Datum: the floor point on the upright axis; heading 0 passes through one outlet.
- Job: outer shell of a rocking pet toy. It rolls to 45° and lets 10 to 12 mm kibble out on three sides. A paw presses with 50 N.
- Iron weight: 60 across, top at 14, underside to suit. Its ABS cap (61.6 spigot) is welded on at 18.1 and presses with 60 N.
- Food dish: sphere of radius 87.6 centred at 90. It turns 0 to +20° with a click every 4°. Skirt notches at headings 10 to 30° (three, 120° apart), roofs at 16.5, carry and stop it. Sprung noses at 60°, 180° and 300° press inward to radius 38.45, at heights 13 to 15.
- Head: rests at 62. Three 18° ledges, centred at 60°, 180° and 300°, tops at 59.7, radius 85.9 to 90.6, free after +25°.
- Head's controls, near the outlet at 240°: button down to 59.4; switch knob down to 58.2, from radius 85.5 outward; charging plug with its flap down to 60.6 and its pull tab down to 58.4, the tab from radius 84.8 outward.
- Large moulds: straight pull only.
- 30,000 a year.

The dish's sphere fixes the inside: 88 mm radius leaves it 0.4 mm to turn. A 2 mm wall makes the outside 90 mm.

ABS is tough, and it welds to the ABS cap. Injection moulding suits the volume, provided that the outlets need no side cores. So each one widens all the way up to the rim, and core and cavity shut on each other there. The waist is about 20 mm, under two 12 mm pieces. The lower end lies 45° from the pole, so the toy never rolls across a hole.

A ring wall holds the weight and takes the cap's weld. Three ribs buttress it, carry the dish at 16.5 mm and end its turn. Three racks with six notches, 4° apart, take the noses.

The lugs are 2 mm thick, which leaves 0.3 mm over the ledges, and a ramp at one end draws the head down. Beside each outlet the rim dips to 59, so the button passes 0.4 mm above it and the plug's flap 1.6 mm. The knob and the pull tab hang lower, but pass outside the rim, whose radius there is 84.5 mm.

The part in build123d (millimetres):

```python
"""Bowl."""

from math import cos, degrees, radians, sin, sqrt, tan
from build123d import *

WALL = 2.0
RIB = 1.1
ROOT_ROUND = 0.5
RIB_DRAFT = 0.6
RIB_TAPER = tan(radians(RIB_DRAFT))
PAD_SQUEEZE = 0.32
DOME_D = 190
DOME_H = 85
DOME_R = (DOME_D**2 / 4 + DOME_H**2) / (2 * DOME_H)
BOWL_R = 90
BOWL_TOP, RIM_DIP_Z, RIM_DIP_HALF = 62, 59, 49  # the rim dips beside each outlet, to pass under the controls
OUTLETS = 3
OUTLET_LATITUDE = 57  # of the outlet's middle, up from the bowl's pole
OUTLET_EDGE = [(0, -19), (4.2, -18.1), (7.5, -15.4), (9.5, -10), (10.6, -2.3), (12.2, 3.4), (14.8, 8.3), (18.6, 12.1), (26, 16.2), (38, 20)]  # half width, rise
LUG_AT, LUG_ARC, LUG_R, LUG_T, LUG_RAMP = 60, 18, 90.2, 2.0, 2.5
BALLAST_TOP = 14
BALLAST_PAD_T = 6
POCKET_IN, POCKET_OUT = 30.8, 32.1
POCKET_TOP = BALLAST_TOP + BALLAST_PAD_T * (1 - PAD_SQUEEZE)
SHUT_TURN, CLICKS = 20, 5
KEY_AT, KEY_T, KEY_L, KEY_TOP = 30, 1.2, 19, 16.5
PAWL_AT = 60
RACK_R, RACK_TOP, RACK_DEPTH, RACK_FLANK = 38.9, 15, 0.65, 35


def polar(radius, angle):
    return radius * cos(radians(angle)), radius * sin(radians(angle))


def thirds(first):
    return [first + k * 120 for k in range(3)]


def bowl_r(radius, z):
    """How far from the axis a sphere about the bowl's centre is at height z."""
    return sqrt(radius**2 - (BOWL_R - z) ** 2)


def bowl_z(radius, r):
    return BOWL_R - sqrt(radius**2 - r**2)


def turned(points, start=0, arc=360, mode=Mode.ADD):
    """An (r, z) outline revolved about the upright axis, through arc from the heading start."""
    with BuildSketch(Plane.XZ.rotated((0, 0, start))) as section:
        Polygon(*points, align=None)
    return revolve(section.sketch, Axis.Z, arc, mode=mode)


def rib(length, thick, root, tip, place=Location(), draft=RIB_DRAFT, mode=Mode.ADD):
    """A drafted rib along the x of place, thick at its root."""
    with BuildSketch(Plane(place * Pos(0, 0, root) * Rot(0 if tip > root else 180, 0, 0))) as foot:
        Rectangle(length, thick)
    return extrude(foot.sketch, abs(tip - root), taper=draft, mode=mode)


def radial(heading, r, side=0):
    return Rot(0, 0, heading) * Pos(r, side)


def bowl_ball(radius, top, bottom=None):
    """The part of a sphere about the bowl's centre that lies between two heights."""
    with BuildPart() as ball:
        with Locations((0, 0, BOWL_R)):
            Sphere(radius)
        split(bisect_by=Plane.XY.offset(top), keep=Keep.BOTTOM)
        if bottom is not None:
            split(bisect_by=Plane.XY.offset(bottom), keep=Keep.TOP)
    return ball.part


def rack_outline():
    """A curved wall with a notch for each setting of the food dish."""
    step, root = SHUT_TURN / CLICKS, RACK_R - RACK_DEPTH
    flank = degrees(RACK_DEPTH / tan(radians(RACK_FLANK)) / RACK_R)
    ends = (-step * 0.7, SHUT_TURN + step * 0.7)
    notches = [polar(r, k * step + side * flank) for k in range(CLICKS + 1) for r, side in ((RACK_R, -1), (root, 0), (RACK_R, 1))]
    back = [polar(root - RIB, a) for a in (ends[1], *(k * step for k in range(CLICKS, -1, -1)), ends[0])]
    return [polar(RACK_R, ends[0]), *notches, polar(RACK_R, ends[1]), *back]


inside = BOWL_R - WALL
face_on = Plane(origin=(0, 0, BOWL_R), x_dir=(0, 1, 0), z_dir=(sin(radians(OUTLET_LATITUDE)), 0, -cos(radians(OUTLET_LATITUDE))))
with BuildPart() as outlet:
    with BuildSketch(face_on.offset(BOWL_R * 2 / 3)):
        with BuildLine():
            edge = Spline([(-w, h) for w, h in OUTLET_EDGE[:0:-1]] + OUTLET_EDGE)
            Polyline(edge @ 1, edge @ 1 + (0, 10), edge @ 0 + (0, 10), edge @ 0)
        make_face()
    extrude(amount=BOWL_R / 2, dir=face_on.z_dir)
    with BuildSketch(Plane.YZ.offset(BOWL_R / 2)):
        Polygon((-RIM_DIP_HALF, RIM_DIP_Z), (RIM_DIP_HALF, RIM_DIP_Z), (RIM_DIP_HALF + 4, BOWL_TOP + 1), (-RIM_DIP_HALF - 4, BOWL_TOP + 1), align=None)
    extrude(amount=BOWL_R / 2)
with BuildPart() as bowl:
    add(bowl_ball(BOWL_R, BOWL_TOP))
    add(bowl_ball(inside, BOWL_TOP + 1), mode=Mode.SUBTRACT)
    with PolarLocations(0, OUTLETS):
        add(outlet.part, mode=Mode.SUBTRACT)
    # Ballast pocket
    foot = bowl_z(inside, POCKET_IN) - 0.5
    lean = (POCKET_TOP - foot) * RIB_TAPER
    turned([(POCKET_IN, foot), (POCKET_OUT, foot), (POCKET_OUT - lean, POCKET_TOP), (POCKET_IN + lean, POCKET_TOP)])
    fillet(bowl.edges(Select.NEW).filter_by(GeomType.CIRCLE), ROOT_ROUND)
    # Ribs that buttress the pocket, carry the food dish and end its turn, and the racks in which its noses click
    with BuildPart(mode=Mode.PRIVATE) as keys:
        for heading in thirds(KEY_AT):
            rib(KEY_L, KEY_T, foot, KEY_TOP, radial(heading, POCKET_IN + 0.5 + KEY_L / 2))
        with BuildSketch(Plane.XY.offset(foot)):
            with PolarLocations(0, 3, PAWL_AT):
                Polygon(*rack_outline(), align=None)
        extrude(amount=RACK_TOP - foot, taper=RIB_DRAFT)
        add(bowl_ball(inside + WALL / 2, BOWL_TOP), mode=Mode.INTERSECT)
    add(keys.part)
    # Bayonet lugs, each with a ramp that draws the head down
    root, under = bowl_r(inside, BOWL_TOP) + 0.6, BOWL_TOP - LUG_T
    with BuildPart(mode=Mode.PRIVATE) as lug:
        turned([(root, under), (LUG_R - 0.4, under), (LUG_R, under + 0.4), (LUG_R, BOWL_TOP), (root, BOWL_TOP)], -LUG_ARC, LUG_ARC)
        with BuildSketch(Plane.YZ):
            Polygon((-LUG_RAMP, under), (0, under), (0, under + LUG_T / 2), align=None)
        extrude(amount=DOME_R, mode=Mode.SUBTRACT)
    with PolarLocations(0, 3, LUG_AT + LUG_ARC / 2):
        add(lug.part)

result = bowl.part
```
